Inside a robot's upper body, three of these bars tie two posts together and hold the outer skin.

- Datum: the bar's middle. The posts are 40 mm wide, centred 150 to each side, and take M6 screws in slot nuts. A pin under the bar's lower edge sets its height.
- A 3 mm plastic rear panel lies flat on the bar's back and is held by M4 screws at 100 to each side.
- The front hood has M4 inserts at 210 to each side, in blocks before the bar. Its screws come from behind through panel and bar, and need 3 mm of height adjustment.
- The hood's inner walls are 455 apart.
- Worst load: 70 N fore and aft at one hood screw.
- 600 a year.

A flat bar meets every neighbour. It is laser-cut from 6 mm 6061-T6, then drilled, countersunk and tapped in a jig. At 448 × 32 it leaves about 3.5 mm to the hood at each end.

The panel must lie flat, so the post screws at 150 are countersunk. The M4 threads at 100 are cut in the bar itself, and 6 mm gives them ample length. At 210 the holes are upright slots, 4.5 wide with 3 mm of travel, so that a formed hood can be set in height.

The hood screw stands 60 mm outside the post's centre. The moment is 70 × 60 = 4,200 N mm. Across the countersink, about 13.4 wide, the section is (32 − 13.4) × 6²/6 = 112 mm³, which gives 38 MPa. That is far below the alloy's yield.

The part in FreeCAD (millimetres):

```python
"""Cross member. z = 0 is the face that lies on the posts, x = y = 0 the bar's middle. The post screws are sunk, because the rear panel lies on the bar's back."""

import FreeCAD as App
import Part
from FreeCAD import Vector

UPRIGHT_X = 150
CROSS = (448, 32)
CROSS_T = 6
HOOD_SCREW_X = 210
LINER_SCREW_X = 100
HOOD_SLOT = 3
CLEAR = {3: 3.4, 4: 4.5, 5: 5.5, 6: 6.6, 8: 9}


def pair(x, y):
    return [(-x, y), (x, y)]


def holes(d, points):
    return [Part.makeCylinder(d / 2, CROSS_T + 2, Vector(x, y, -1)) for x, y in points]


def slot(length, d, x, y):
    """Slot along y, length between the centres of its ends."""
    r, h = d / 2, length / 2
    a, b = Vector(x + r, y - h, -1), Vector(x + r, y + h, -1)
    c, e = Vector(x - r, y + h, -1), Vector(x - r, y - h, -1)
    wire = Part.Wire([
        Part.LineSegment(a, b).toShape(),
        Part.Arc(b, Vector(x, y + h + r, -1), c).toShape(),
        Part.LineSegment(c, e).toShape(),
        Part.Arc(e, Vector(x, y - h - r, -1), a).toShape(),
    ])
    return Part.Face(wire).extrude(Vector(0, 0, CROSS_T + 2))


SUNK = 2.24  # head of ISO 10642, in diameters

bar = Part.makeBox(*CROSS, CROSS_T, Vector(-CROSS[0] / 2, -CROSS[1] / 2, 0))
bar = bar.makeFillet(3, [e for e in bar.Edges if e.BoundBox.ZLength > CROSS_T / 2])

cutters = holes(4, pair(LINER_SCREW_X, 0))
cutters += [slot(HOOD_SLOT, CLEAR[4], x, y) for x, y in pair(HOOD_SCREW_X, 0)]
cutters += holes(CLEAR[6], pair(UPRIGHT_X, 0))

# 90 degree countersinks: as deep to the tip as their radius
head_r = 6 * SUNK / 2
for x, y in pair(UPRIGHT_X, 0):
    cutters.append(Part.makeCone(0, head_r, head_r, Vector(x, y, CROSS_T - head_r)))

for cutter in cutters:
    bar = bar.cut(cutter)

result = bar
Part.show(result)
```
